- Eight RJ45 sockets (IEC 60603-7, latch up) in one body, at 15.875 pitch, for a shielded patch panel.
- Datum: board top, jack face, middle of the bank or port; mm.
- Plug: room 11.9 x 6.8, from 6 high; latch catch 2.4 and stop 8.9 behind the face. A latched plug is pulled with 50 N.
- Board: two 2.8 holes, 47.6 left and right, 12 back; 1.6 thick.
- Metal shield, pushed on from the front: 127.2 inside, roof underside at 17, face 0.2 thick and ending 3.9 high. End windows 3.1 x 3.6, centred 10.75 back, 10 high. On both sides of each plug a 3 wide finger, 9.4 high, needs room to 6.8 from the port's middle and 7 back.
- Contact carriers, from the rear: 9.2 x 4, front at 12.5, side rails 1.6 high at 2.2, 11.5 over their barbs. Eight 0.5 wide springs at 1.02 pitch reach forward to 2.4; their tips press upward at 8.55 high, 10.3 back.
- Panel face: rear side 1.2 back, below 3.4 high.
- Moulds open in one line. 40,000 a year.

Everything a port needs opens either to the front or to the rear, so two mould halves form it without side cores. They part at 12 back. The material is glass-filled flame-retardant PBT, with 0.5° draft.

- **Body.** 127 wide and 17 high, 0.1 inside the shield at each end. Below 3.9 the front steps back to 1.3, which clears the panel's face by 0.1.
- **Comb.** Slots of 0.62 guide the 0.5 springs. The teeth are low ribs, 0.8 high, so that plastic fills them. The roof at 8.55 holds the tips down.
- **Hollow dividers.** Cores from the rear thin the walls between sockets to about 1.2, for even cooling.
- **Carrier seats.** Grooves 11.4 wide bite the 11.5 barbs.
- **Pegs.** Two of 2.5 locate the body on the board. At 50 N they see 5 MPa in shear.
- **Shield barbs.** Ramps rising 0.6 at each end snap into the shield's windows.

The part in CadQuery (millimetres):

```python
"""Jack housing."""

from math import cos, radians, sin, tan
import cadquery as cq

BOARD_T = 1.6
PORTS, PITCH = 8, 15.875
PORT_XS = [(i - (PORTS - 1) / 2) * PITCH for i in range(PORTS)]
SOCKET_W, SOCKET_H, SOCKET_Z, SOCKET_D = 11.9, 6.8, 6, 8.9
SHOULDER_W, SHOULDER_Z, LATCH_W, LATCH_Z, CATCH_Y = 6.3, 14.5, 4.06, 16, 2.4
PIN_PITCH = 1.02
PIN_XS = {pin: (4.5 - pin) * PIN_PITCH for pin in range(1, 9)}
SHIELD_W, SHIELD_T, SHIELD_Z, SHIELD_PLAY = 127.6, 0.2, 3.9, 0.1
JACK_W, JACK_H, JACK_D, DRAFT = SHIELD_W - 2 * (SHIELD_T + SHIELD_PLAY), 17, 19.4, 0.5
PARTING_Y, PEG_D, PEG_X = 12, 2.5, 3 * PITCH
STEP_Y, WELL_W, WELL_Y, WELL_Z, NOSE_Z = 1.3, 9.5, 2.1, 0.9, 11.6  # rooms for the contacts and the plug's nose
COMB_Y, COMB_T, SILL_Z = 10.9, 0.8, 7.45  # the comb's back wall; at assembly the contacts' tips spring in under its sill
COMB_SLOT, TOOTH_H, CORE_W = 0.62, 0.8, 1.6  # the teeth are low ribs round that wall and under the roof, so that they fill
BARB_H = 0.6
BARB_L = 2.5
BARB_W = 3
BARB_Z = 10
FINGER_W = 3
FINGER_L = 5.3
FINGER_X = 6.8
FINGER_Z, SOCKET_TOP = SOCKET_Z + SOCKET_H / 2, SOCKET_Z + SOCKET_H
CONTACT_T = 0.4
CREST_Z = 7.3
TOE_Y, TOE_L, TOE_ANGLE = 9, 1.7, 40  # its tip stays between the comb's teeth over the whole stroke
TIP_Y, TIP_Z = TOE_Y + TOE_L * cos(radians(TOE_ANGLE)), CREST_Z + TOE_L * sin(radians(TOE_ANGLE))
COMB_Z = TIP_Z + CONTACT_T / 2 * cos(radians(TOE_ANGLE))
STRAIGHT = (0, 2.2, 16.2)
CARRIER_H = 4
CARRIER_Y = 12.5
GROOVE_W, RAIL_H, RAIL_Z = 11.4, 1.6, STRAIGHT[1]
TOOTH = [(-1.4, 1.2), (-TOOTH_H, 0.25), (-TOOTH_H, -0.25), (-0.25, -TOOTH_H), (COMB_T, -TOOTH_H), (COMB_T, 1.2)]  # from the sill's front edge


def mirrored(half):
    """A whole outline from its right half."""
    return [*half, *[(-x, *rest) for x, *rest in reversed(half)]]


def drafted(rooms):
    """Rooms (width, bottom, top, y at the wide end, y at the narrow end) as one drafted solid."""
    core = cq.Workplane("XY")
    for width, bottom, top, wide, narrow in rooms:
        shrink = 2 * abs(wide - narrow) * tan(radians(DRAFT))
        core = core.union(
            cq.Workplane("XZ", origin=(0, wide, (bottom + top) / 2))
            .rect(width, top - bottom)
            .workplane(offset=wide - narrow)
            .rect(width - shrink, top - bottom - shrink)
            .loft()
        )
    return core


def socket_room():
    """What opens to the front of a port: the plug's room, the latch slots, the room before the comb, the recesses for the shield's fingers."""
    grow, recess = 2 * SOCKET_D * tan(radians(DRAFT)), FINGER_W / 2 + 2 * SHIELD_PLAY
    return drafted([(SOCKET_W + grow, SOCKET_Z - grow / 2, SOCKET_TOP + grow / 2, 0, SOCKET_D),
                    (SHOULDER_W, FINGER_Z, SHOULDER_Z, 0, CATCH_Y), (LATCH_W, FINGER_Z, LATCH_Z, 0, CATCH_Y), (WELL_W, SOCKET_Z, COMB_Z + TIP_Y * tan(radians(DRAFT)), 0, COMB_Y),
                    (2 * FINGER_X, FINGER_Z - recess, FINGER_Z + recess, 0, FINGER_L + 2)])


def rear_room():
    """What opens to the rear of a port: latch room, contact well, the carrier's seat and the room over it."""
    room = drafted([(SHOULDER_W + 0.3, NOSE_Z, LATCH_Z + 0.1, JACK_D, CATCH_Y), (WELL_W, WELL_Z, SILL_Z + 0.07, JACK_D, WELL_Y),
                    (WELL_W, -1, CARRIER_H, JACK_D, CARRIER_Y), (SOCKET_W, SOCKET_Z, LATCH_Z, JACK_D, COMB_Y + COMB_T),
                    (SOCKET_W, COMB_Z + 1, LATCH_Z, JACK_D, SOCKET_D + 1.3), (SOCKET_W, SOCKET_TOP + 1, LATCH_Z + 0.1, JACK_D, CATCH_Y)])
    groove = cq.Workplane("XY", origin=(0, (CARRIER_Y + JACK_D) / 2, RAIL_Z)).box(GROOVE_W, JACK_D - CARRIER_Y, RAIL_H)
    return room.union(groove)


def divider_room():
    """Hollow in the wall between two ports."""
    return drafted([(CORE_W, WELL_Z, LATCH_Z - 0.3, JACK_D, FINGER_L + 3), (CORE_W + 1, WELL_Z, SOCKET_Z - 1, JACK_D, CATCH_Y + 1)])


def repeated(body, xs):
    """Copies of a body at these x positions."""
    shape = body.val()
    return cq.Workplane("XY").pushPoints([(x, 0) for x in xs]).eachpoint(lambda loc: shape.moved(loc))


comb = (
    cq.Workplane("YZ", origin=(0, COMB_Y, SILL_Z))
    .polyline(TOOTH)
    .close()
    .extrude(WELL_W / 2, both=True)
    .cut(
        cq.Workplane("XY", origin=(0, COMB_Y, SILL_Z))
        .pushPoints([(x, 0) for x in PIN_XS.values()])
        .box(COMB_SLOT, 4, 4)
    )
)

housing = (
    drafted([(JACK_W, 0, JACK_H, PARTING_Y, SHIELD_T), (JACK_W, 0, JACK_H, PARTING_Y, JACK_D)])
    .faces("<Y")
    .edges()
    .chamfer(SHIELD_T)
)
housing = housing.cut(cq.Workplane("XY").box(SHIELD_W, 2 * STEP_Y, 2 * SHIELD_Z))  # the nose steps up into the panel's window
barbs = (  # barbs for the shield
    cq.Workplane("XY", origin=(0, 0, BARB_Z))
    .polyline(mirrored([(JACK_W / 2 - 0.1, PARTING_Y - BARB_L), (JACK_W / 2 + BARB_H, PARTING_Y)]))
    .close()
    .extrude(BARB_W / 2, both=True)
)
pegs = (
    cq.Workplane("XY")
    .pushPoints([(x, PARTING_Y) for x in (-PEG_X, PEG_X)])
    .circle(PEG_D / 2)
    .extrude(BOARD_T + 0.8, both=True)
)
housing = (
    housing.union(barbs)
    .union(pegs)
    .cut(repeated(socket_room(), PORT_XS))
    .cut(repeated(rear_room(), PORT_XS))
    .cut(repeated(divider_room(), [x + PITCH / 2 for x in PORT_XS[:-1]]))
    .union(repeated(comb, PORT_XS))
)

result = housing
```
